The aluminium base of a vacuum pump is cooled by water in a pipe along its underside. Please design that pipe; we need 400 a year. It gets 2 L/min at up to 25 °C and 5 bar, and takes away up to 500 W. No joint may lie within the base.

All positions are from the pump's axis and the floor. The base is 256 mm across, and its groove will be cut to suit your path. Keep clear of:

- a central recess, 152 mm across;
- four M12 holes on a 210 mm circle, at 45° to the back;
- eight 14 mm counterbores on a 238 mm circle, the first 22.5° from the back;
- the outlet bore, 29 mm above the floor.

Both ends point straight back, 12 mm above the floor and 23.4 mm either side of the centre line. They stop 150 mm from the axis and take 10 mm compression fittings.

One unbroken length of 304 tube, 10 × 1 mm, goes in and out at the back, so the only joints are the two fittings outside. Stainless steel stands up to the water. At 5 bar the wall carries 0.5 × 4 / 1 = 2 MPa.

The loop has a radius of 88 mm and runs through 290°, to reach nearly all of the base. There its groove leaves about 7 mm of metal to the recess and 6 mm to the M12 holes. Two reverse bends of 25 mm radius, 55° each, turn the ends parallel. Straights of 20 mm between the bends give the bending machine something to grip.

In the 8 mm bore the water moves at 33 / 0.50 = 66 cm/s. At 500 W it warms by 500 / (0.033 × 4,190) = 3.6 K, so the far end of the loop cools almost as well as the near end. Filled epoxy beds the tube in its groove and carries the heat across.

The model, in build123d:

```python
"""Cooling pipe. The origin is on the pump's axis, level with the pipe's centre line, 12 mm above the floor; +Y points to the back."""

from build123d import *

FLANGE_R = 150
WATER_D = 10
WATER_WALL = 1
LOOP_R, LOOP_BEND_R, LOOP_TURN, LOOP_STRAIGHT, WATER_END = 88, 25, 55, 20, FLANGE_R
WATER_X, WATER_Y, _ = (Pos(-LOOP_BEND_R, 0) * Rot(Z=LOOP_TURN) * Pos(LOOP_R + LOOP_BEND_R, LOOP_STRAIGHT)).position


def water_loop(aside=0):
    with BuildLine() as loop:
        leg = Line((WATER_X + aside, WATER_END), (WATER_X + aside, WATER_Y))
        for r, turn, length in ((LOOP_BEND_R - aside, LOOP_TURN, LOOP_STRAIGHT), (LOOP_R + aside, -180 - 2 * LOOP_TURN, LOOP_STRAIGHT),
                                (LOOP_BEND_R - aside, LOOP_TURN, WATER_END - WATER_Y)):
            bend = JernArc(leg @ 1, leg % 1, r, turn)
            leg = PolarLine(bend @ 1, length, direction=bend % 1)
    return loop.wire()


with BuildPart() as pipe:
    with BuildSketch(Plane.XZ.offset(-WATER_END)), Locations((WATER_X, 0)):
        Circle(WATER_D / 2)
        Circle(WATER_D / 2 - WATER_WALL, mode=Mode.SUBTRACT)
    sweep(path=water_loop())

result = pipe.part
```
